Two front castors of a robot share their load through a rocking cross member, 800 a year. Seen from the front, with z = 0 on the floor, it is welded to a pivot tube of 40 mm outside diameter at x = 0, z = 82. It is also welded to the tops of two pads, 80 mm wide, centred at x = ±115 with their upper faces at z = 114. Each castor pushes up with as much as 2.65 kN, and its wheels trail 25 mm from the swivel in any direction. Two rubber buffers, 20 mm across, stand at x = ±32 with their tops at z = 55, and must be met after 2 degrees of swing. Nothing may reach above z = 160.

The load stays within 25 mm of one upright plane, so a single profile stood on edge carries it: S355, laser cut from 12 mm plate. The tube passes through a 40.3 mm hole, which places it for welding.

The middle is deep, up to z = 142, and leaves 40 mm above the tube. The arms taper to 12 mm at their tips. The weak place is inboard of the pads, at x = 62, where the arm is 25 mm deep. With the castor trailing outward the wheel pushes at x = 140: 2,650 x 78 = 207 N m, or about 165 MPa, less than half the yield strength. Trailing fore or aft, the wheel bends the arm less but twists it with 2,650 x 25 = 66 N m, which comes to about the same. A 10 mm radius eases that corner.

Two heels on the underside face the buffers. A buffer's far edge is 42 mm from the pivot, so the heels lie 42 x sin 2° = 1.5 mm above the rubber, at z = 56.5.

CAD program (build123d, mm):

```python
"""Castor beam, drawn lying flat: y is the height above the floor (the brief's z), and the plate's thickness runs along z."""

import math
from build123d import *

BASE_Z = 30
BASE_T = 5
FLOOR = BASE_Z + BASE_T
ARM_T = 12
BEAM_Z = 82
SWING = 2
PIVOT_TUBE_D = 40
BUFFER_D = 20
BUFFER_H = 20
BEAM_BUFFER = 32
FRONT_CASTOR = (115, -422)
CASTOR_H = 104
CASTOR_PAD = (80, 66, 10)
UP = (0, 0, 1)


def sin(degrees):
    return math.sin(math.radians(degrees))


def rounded(points, radius=0):
    """A polygon with round corners; a point's third number is its own radius."""
    with BuildSketch(mode=Mode.PRIVATE) as shape:
        with BuildLine():
            Polyline([p[:2] for p in points], close=True)
        make_face()
        for p in points:
            if r := p[2] if len(p) > 2 else radius:
                fillet(shape.vertices().sort_by_distance((*p[:2], 0))[0], r)
    return shape.sketch


def mirrored(half):
    return half + [(-p[0], *p[1:]) for p in half[::-1]]


def raise_up(sketch, height, z=0, mode=Mode.ADD):
    extrude(Pos(0, 0, z) * sketch, amount=height, dir=UP, mode=mode)


def holes(d, points):
    with Locations(*points):
        Hole(d / 2)


def stop_face(lever, swing=SWING):
    """The height of a face that meets the far edge of a buffer or stop after so many degrees."""
    return round(FLOOR + BUFFER_H + lever * sin(swing), 1)


heel, top, end = stop_face(BEAM_BUFFER + BUFFER_D / 2), CASTOR_H + CASTOR_PAD[2], FRONT_CASTOR[0] + CASTOR_PAD[0] / 2 - 5
with BuildPart() as beam:
    raise_up(rounded(mirrored([(12, heel - 8, 12), (BEAM_BUFFER - 12, heel), (BEAM_BUFFER + 11, heel, 1), (BEAM_BUFFER + 11, 92, 20),
                               (62, top, 10), (end, top), (end, top + 12, 4), (40, top + 28, 60)])), ARM_T)
    holes(PIVOT_TUBE_D + 0.3, [(0, BEAM_Z)])

result = beam.part
```
